- A face on the crown of a disinfection tower. It aims one UV-C sensor and one motion sensor into the room.
- Datum: the tower's axis, this part's middle line (0°) and its lower edge.
- Sits on a round sheet band of 138 mm outer radius. M3 screws come out through the band at ±9°, 35 mm up.
- The lid lies on top, 44 mm up, with a radius of 148.5 mm; nothing should stand out beyond it but the sensors. An M3 screw comes down through it at radius 143.25 mm, 0°.
- UV-C sensor: in a bezel with a 31.5 mm head and an M20 x 1.5 shank, at 0°, 19 mm up. The head needs a flat seat.
- Motion sensor: M12 x 1 body with a 17 mm dome, at -15°, 25 mm up, pointing straight out from the axis.
- Negligible load; wiped daily.
- Two to a tower, 400 a year.

Both sensors need real threads, and the band behind is only sheet, so the face is a solid piece. I mill it from 6063 section: 98 mm wide, 44 mm high, and curved from the band's 138 mm radius to the lid's 148.5 mm. That makes it 10.5 mm thick in the middle.

A 32 mm spot face, 147.3 mm from the axis, gives the bezel its flat seat. Behind it, 9.3 mm remain for the M20 thread. The motion sensor's M12 hole goes right through along its own radius, so the dome looks straight out although it sits near one end.

The M3 threads for the band start at the back and are 7.5 mm deep, with the drill stopping about 2 mm short of the front, so no screw shows there. One more in the top edge takes the lid's screw. A 5 mm chamfer runs along the lower front edge.

CAD program (CadQuery, mm):

```python
"""Left pod."""

import math

import cadquery as cq

CROWN_R = 148.5
BAND_R = 138
POD_W, POD_H, POD_CHAMFER = 98, 44, 5
POD_SCREWS, POD_SCREW_UP = (-9, 9), 35
CROWN_SCREW_R = 143.25
WINDOW_UP = 19
BEZEL_D = 31.5
BEZEL_SEAT = 147.3
BEZEL_THREAD = 20
SENSOR_THREAD = 12
DOME_TURN = 15
DOME_UP = 25
PITCH = {3: 0.5, 4: 0.7, 5: 0.8, 6: 1}
TAP_DEPTH = {"castor": 9, "rib": 13, "rim": 9.2, "guide": 9, "swivel": 9.5, "stud": 13, "cover": 10, "port": 12.5, "pillar": 12.5, "rod": 14, "eye": 9.2, "pod": 7.5}


def outward(r, angle, z=0):
    """On a radius, with z outward."""
    c, s = math.cos(math.radians(angle)), math.sin(math.radians(angle))
    return cq.Plane(origin=(r * c, r * s, z), xDir=(0, 0, -1), normal=(c, s, 0))


def inward(r, angle, z=0):
    c, s = math.cos(math.radians(angle)), math.sin(math.radians(angle))
    return cq.Plane(origin=(r * c, r * s, z), xDir=(0, 0, 1), normal=(-c, -s, 0))


def bore(plane, d, depth):
    return cq.Workplane(plane).circle(d / 2).extrude(-depth)


def tap_hole(plane, size, depth):
    """A blind thread, drilled two pitches deeper."""
    return bore(plane, size, depth).union(bore(plane, size - PITCH[size], depth + 2 * PITCH[size]))


def turned(*outline):
    """A body of revolution about z from (radius, height) corners."""
    return cq.Workplane("XZ").polyline(outline).close().revolve(360, (0, 0, 0), (0, 1, 0))


def pod_section():
    y = POD_W / 2
    x_out = math.sqrt(CROWN_R**2 - y**2)
    x_in = math.sqrt(BAND_R**2 - y**2)
    return (
        cq.Workplane("XY")
        .moveTo(x_out, -y)
        .threePointArc((CROWN_R, 0), (x_out, y))
        .lineTo(x_in, y)
        .threePointArc((BAND_R, 0), (x_in, -y))
        .close()
    )


dome = -DOME_TURN

bezel = outward(BEZEL_SEAT + 5, 0, WINDOW_UP)
face = (
    pod_section()
    .extrude(POD_H)
    .cut(turned((CROWN_R - POD_CHAMFER - 1, -1), (CROWN_R + 1, -1), (CROWN_R + 1, POD_CHAMFER + 1)))
    .cut(bore(bezel, BEZEL_D + 0.5, 5))
    .cut(bore(bezel, BEZEL_THREAD, 20))  # M20 x 1.5
)

screws = [inward(BAND_R - 0.1, a, POD_SCREW_UP) for a in POD_SCREWS]
screws.append(cq.Plane(origin=(CROWN_SCREW_R, 0, POD_H), xDir=(1, 0, 0), normal=(0, 0, 1)))
for screw in screws:
    face = face.cut(tap_hole(screw, 3, TAP_DEPTH["pod"]))

face = face.cut(bore(outward(CROWN_R, dome, DOME_UP), SENSOR_THREAD, 15))  # M12 x 1

result = face
```
